A vacuum door is pushed shut by two rollers, each bearing on a block on the door's back. Please design that block, one shape for both ends; we need 600 a year.

Datum: the seat, midway between two 3.16 mm dowels that stand 4 mm proud, 20 mm apart. Lengths run toward the hinge. Two #8-32 screws, also 20 mm apart, sit at 9.6 mm; their heads are 6.86 mm across and 4.17 high, on washers 7.44 x 1.02.

The roller is 19 mm across, 12 wide, and central. Locked, it touches at 15.7 ±1 mm, 9.26 above the seat, and presses with 1,000 N, tilted 23 degrees from square so that it pushes away from the hinge. It rolls along the block at each of 400,000 closings. With the door open, the chamber wall stands at 35.7 mm. No particles, no trapped gas.

The roller's push sets the main face: a straight ramp at 23 degrees, square to the force, which covers the whole ±1 mm of contact. It falls from a rounded nose into an R12 hollow, wider than the 9.5 mm roller radius, so the roller never bridges it.

On a track 11.8 mm wide the contact pressure is about 560 MPa. 17-4PH stainless, aged to about 44 HRC and polished, suits that without a coating that could flake. Both profiles run straight across, so they are milled with the block on its side.

Lower flanks, 8 mm high, carry the screws beside the track. Counterbores 5.2 mm deep just sink head and washer, 5.19 mm together, and leave 2.8 mm under them. Dowel holes of 3.24 mm slip over the dowels, which take the 395 N sideways; they run right through, so no gas is trapped. The tail ends at 35.3 mm, 0.4 mm short of the wall.

CAD program (build123d, mm):

```python
"""Cam block: x across, y from the toe toward the hinge, z up from the seat.

The brief's datum, midway between the dowels, lies at y = 3.4 (DOWEL_Y).
"""

from math import radians, tan
from build123d import *

CAM_W, CAM_L, TRACK_W = 29.5, 38.7, 11.8
FLANK_H, TAIL_H, SLOPE = 8, 3, 20
FLAT_FROM, FLAT_TO, TAIL_FROM = 7.8, 17.3, 30.3
NOSE_Y, HOLLOW_Y, HOLLOW_H, HOOK_H = 15.5, 32.5, 3.5, 6
TOE_H = FLANK_H - FLAT_FROM * tan(radians(SLOPE))
NOSE_H = TOE_H + NOSE_Y * tan(radians(SLOPE))
FLANK = [(0, 0, 0), (0, TOE_H, 0), (FLAT_FROM, FLANK_H, 0), (FLAT_TO, FLANK_H, 2),
         (TAIL_FROM, TAIL_H, 3.5), (CAM_L, TAIL_H, 0), (CAM_L, 0, 0)]
TRACK = [(0, 0, 0), (0, TOE_H, 0), (NOSE_Y, NOSE_H, 3), (HOLLOW_Y, HOLLOW_H, 12),
         (CAM_L, HOOK_H, 0.5), (CAM_L, 0, 0)]
HOLE_PITCH, SCREW_Y, DOWEL_Y = 20, 13, 3.4
CLEAR_D, CBORE_D, CBORE_DEPTH = 4.5, 7.9, 5.2
DOWEL_SLIP = 3.24


def rounded(corners, plane=Plane.XY):
    """A polygon whose corners (u, v, radius) are rounded."""
    with BuildSketch(plane) as sketch:
        Polygon(*[corner[:2] for corner in corners], align=None)
        for u, v, radius in corners:
            if radius:
                fillet(sketch.vertices().sort_by_distance((u, v, 0))[0], radius)
    return sketch.sketch


with BuildPart() as cam:
    extrude(rounded(FLANK, Plane.YZ), CAM_W / 2, both=True)
    extrude(rounded(TRACK, Plane.YZ), TRACK_W / 2, both=True)
    with Locations((0, SCREW_Y, FLANK_H)), GridLocations(HOLE_PITCH, 0, 2, 1):
        CounterBoreHole(CLEAR_D / 2, CBORE_D / 2, CBORE_DEPTH)
    with Locations((0, DOWEL_Y, FLANK_H)), GridLocations(HOLE_PITCH, 0, 2, 1):
        Hole(DOWEL_SLIP / 2)

result = cam.part
```
